Hold down the battery of a child's floor robot: one sleeved 18650 cell, 18.6 mm across, 68 mm long and 48 g.

Datum: the middle of the cell's axis; x along the cell, z up. The cell lies in saddles from below, and walls 69.4 mm apart stop its ends. Under the sleeve, a protection strip 46 mm long stands 1.6 mm proud of the cell on its −y side, from 4 to 44 degrees below the level of the axis. Three bosses, 5.6 mm across, have their tops at z +1 and take 2.5 mm screws; they stand at (0, −14.5) and (±29.7, +14.5). A self-adhesive foam pad, 40 × 10 mm, 4 mm thick and working best squeezed by a third, goes between your part and the top of the cell.

The robot may fall from a table. Take 100 g of deceleration, which is 47 N from the cell in any direction. No hard edge may press on the sleeve. A technician must be able to remove the part with a screwdriver. We need 3,000 a year.

A hood over the whole cell holds it, at rest, without touching the sleeve. Just above its rounded lower edges the opening is 19 mm wide, 0.2 mm clear a side. The roof's inside is at z +12, which leaves 2.7 mm above the cell, so the 4 mm foam is squeezed by a third and is the only contact from above.

In a fall the sleeve may touch the hood, so both lower inside edges are rounded by 1 mm. The one on the −y side lies only 0.7 mm above the protection strip. Upward, 47 N on the 40 × 10 mm pad is 0.12 MPa, which can squeeze a soft foam by that much more, and a square edge would then press on the sleeve. Sideways, the cell's widest part would come up against a square edge on either side after 0.2 mm.

Three ears reach out to the bosses. Each has a 1 mm deep socket that drops over its boss and locates the hood before the screws go in, with 2 mm of plastic under the screw's head. Upward, the single screw at y −14.5 takes half of the 47 N, about 24 N, and the other two about 12 N each, which is little for a 2.5 mm screw in plastic.

The ends are open, because the walls beyond already stop the cell. At 69 mm long, the hood fits between them.

It is injection moulded in ABS with 1.8 mm walls and rounded upper corners. The sides are drafted by 1 degree and the ends by 3, where the core shuts against the cavity.

The part in build123d (millimetres):

```python
"""Cell holder."""

from build123d import *

WALL = 2
DRAFT = 1
FIT = 0.2
LEAD_IN = 0.3
CLEAR_D = 2.9
BOSS_D = 5.6
SOCKET_D, SOCKET_DEEP, EAR_D = BOSS_D + 2 * FIT, 1, 8.6  # each ear sits over its boss
CELL_D = 18.6
FOAM_SQUEEZED = 2.7
HOLDER_LONG, HOLDER_WALL, HOLDER_CORNER, HOLDER_REACH, HOLDER_EAR_X = 69, 1.8, 3.5, 14.5, 29.7
HOLDER_ROOF = CELL_D / 2 + FOAM_SQUEEZED
HOLDER_EDGE = 1  # radius of the lower inside edges
HOLDER_EARS = [(0, -HOLDER_REACH), (HOLDER_EAR_X, HOLDER_REACH), (-HOLDER_EAR_X, HOLDER_REACH)]


def ear_hole():
    """The hole of an ear whose underside is z = 0: a socket with a lead-in for the boss, and clearance for the screw."""
    with BuildPart() as hole:
        with BuildSketch(Plane.XZ):
            Polygon((0, 0), (SOCKET_D / 2 + LEAD_IN, 0), (SOCKET_D / 2, LEAD_IN), (SOCKET_D / 2, SOCKET_DEEP), (CLEAR_D / 2, SOCKET_DEEP),
                    (CLEAR_D / 2, SOCKET_DEEP + WALL + 0.5), (0, SOCKET_DEEP + WALL + 0.5), align=None)
        revolve(axis=Axis.Z)
    return hole.part


def holder_section(grow):
    """The room over the cell, grown all round, across the x axis."""
    with BuildSketch(Plane.YZ) as section:
        Trapezoid(CELL_D + 2 * (FIT + grow), HOLDER_ROOF + grow, 90 - DRAFT, align=(Align.CENTER, Align.MIN))
        fillet(section.vertices().group_by(Axis.Y)[-1], HOLDER_CORNER + grow)
    return section.sketch


def holder_blank(grow):
    """That room as a block with drafted ends."""
    with BuildPart() as blank:
        with BuildSketch():
            Rectangle(HOLDER_LONG, 2 * CELL_D)
        extrude(amount=CELL_D, taper=3 * DRAFT)
        extrude(holder_section(grow), HOLDER_LONG, both=True, mode=Mode.INTERSECT)
    return blank.part


# A hood over the cell, whose axis is the x axis, with three ears; it touches the cell only through its foam pad
with BuildPart() as holder:
    add(holder_blank(HOLDER_WALL))
    with BuildSketch():
        for x, y in HOLDER_EARS:
            with Locations((x, y)):
                Circle(EAR_D / 2)
            with Locations((x, y / 2)):
                Rectangle(EAR_D, HOLDER_REACH)
    extrude(amount=SOCKET_DEEP + WALL, taper=DRAFT)
    extrude(holder_section(0), HOLDER_LONG, both=True, mode=Mode.SUBTRACT)
    # Round the lower inside edges, which the cell's sleeve may meet in a fall
    low_edges = holder.edges().filter_by(Axis.X).group_by(Axis.Z)[0]
    fillet([e for e in low_edges if abs(e.center().Y) < CELL_D / 2 + 2 * FIT], HOLDER_EDGE)
    with Locations(HOLDER_EARS):
        add(ear_hole(), mode=Mode.SUBTRACT)

result = holder.part
```
